- Holds the searchlight in the chin of a toy quadcopter, pointing straight ahead.
- Datum in mm: centre of the chin's round socket, whose inner radius is 7.3.
- The socket is open in front and below through a slot 7.4 wide, which ends 4.7 above the centre.
- Lamp: a 3.0 LED, 4.2 long in front of a flange 3.8 wide and 1.0 thick. It goes in from behind, and its tip may stand out up to 10 ahead of the centre.
- A fixed tongue above has its underside 8.0 over the centre and is 0.8 thick. Its hole is 3.2 wide and runs from 0.1 behind the centre to 1.3 ahead.
- Two fixed ribs stop anything 0.15 behind the centre, low in the socket.
- Children will poke the lamp.
- 50,000 a year.

The pod is half a ball with a barrel in front, moulded in ABS, which takes glue for the lamp. The open back is the parting plane, so the mould needs no slides.

The ball's radius is 7.2 mm, 0.1 less than the socket, and its wall is 0.9 mm. The barrel is 6.6 mm across and clears the slot by 0.4 mm on each side. It ends 8.5 mm ahead of the centre.

The lamp's bore is 3.05 mm. A shoulder 4.8 mm ahead of the centre takes its flange, so the tip shows by 0.5 mm.

A tab 3 mm wide and 1.2 mm thick rises into the tongue's hole and keeps the ball from turning. Its 5 mm shoulder stops 0.15 mm under the tongue, which holds the ball down. A poke on the lamp pushes the ball's rim against the two ribs, so the tab doesn't carry it alone. The glue does, as nothing stands behind the lamp's flange. On some 2.5 mm of the lamp's straight side, or 24 mm², a hard poke of 50 N makes 2.1 MPa, and superglue on clean ABS bears 5 MPa or more. So the glue must go all round the lamp in its bore, not in a spot at the flange.

CAD program (FreeCAD, mm):

```python
"""Nose pod."""

import math

import FreeCAD as App
import Part
from FreeCAD import Vector

BELLY_WALL = 0.9
COVER_WALL = 0.9
DRAFT = 1
PLAY = 0.1  # between mouldings that lie in each other
LATCH_PLAY = 0.15  # between the shoulder and the tongue above it
SEAM = 19
CHIN_R = 8.2
CHIN_Z = 11
BALL_R = CHIN_R - BELLY_WALL - PLAY
BALL_TAB_W, BALL_TAB_T, BALL_SHOULDER_W = 3, 1.2, 5
BARREL_D, BARREL_L, BARREL_BEVEL = 6.6, 8.5, 0.6
LAMP_D = 3
LAMP_L = 4.2
LAMP_OUT = 0.5
LAMP_SEAT = BARREL_L + LAMP_OUT - LAMP_L  # the shoulder for its flange, from the ball's centre


def lean(height, degrees=DRAFT):
    return height * math.tan(math.radians(degrees))


def ball_arc(radius, x):
    """An arc about the origin in the XZ plane, from the x axis up to the given x."""
    middle = math.acos(x / radius) / 2
    return Part.Arc(
        Vector(radius, 0, 0),
        Vector(radius * math.cos(middle), 0, radius * math.sin(middle)),
        Vector(x, 0, math.sqrt(radius**2 - x**2)),
    ).toShape()


def make_nose_pod():
    """The searchlight's ball, about the ball's centre; it looks along +z and its tab points to +y."""
    r, neck = BARREL_D / 2, math.sqrt(BALL_R**2 - (BARREL_D / 2) ** 2)
    inner, bore = BALL_R - COVER_WALL, (LAMP_D + PLAY / 2) / 2
    tube = bore + COVER_WALL + PLAY
    barrel = Part.makePolygon([Vector(x, 0, z) for x, z in (
        (r, neck),
        (r - 0.1, BARREL_L - BARREL_BEVEL),
        (bore + 0.3, BARREL_L),
        (bore, BARREL_L),
        (bore + lean(BARREL_L - LAMP_SEAT), LAMP_SEAT + 0.2),
        (bore + 0.2, LAMP_SEAT),
        (tube, LAMP_SEAT),
        (tube + 0.1, math.sqrt(inner**2 - (tube + 0.1) ** 2)),
    )])
    rim = Part.LineSegment(Vector(inner, 0, 0), Vector(BALL_R, 0, 0)).toShape()
    profile = Part.Wire([ball_arc(BALL_R, r), *barrel.Edges, ball_arc(inner, tube + 0.1), rim])
    pod = Part.Face(profile).revolve(Vector(0, 0, 0), Vector(0, 0, 1), 360)

    # Tab and shoulder under the upper frame's tongue
    shoulder = SEAM - CHIN_Z - LATCH_PLAY
    half = [
        (BALL_SHOULDER_W / 2, inner + 0.05),
        (BALL_SHOULDER_W / 2, shoulder),
        (BALL_TAB_W / 2, shoulder),
        (BALL_TAB_W / 2, shoulder + 1),
        (BALL_TAB_W / 2 - 0.4, shoulder + 1.5),
    ]
    points = [Vector(x, y, 0) for x, y in half] + [Vector(-x, y, 0) for x, y in reversed(half)]
    tab = Part.Face(Part.makePolygon(points + points[:1])).extrude(Vector(0, 0, BALL_TAB_T))
    return pod.fuse(tab).removeSplitter()


result = make_nose_pod()
Part.show(result)
```
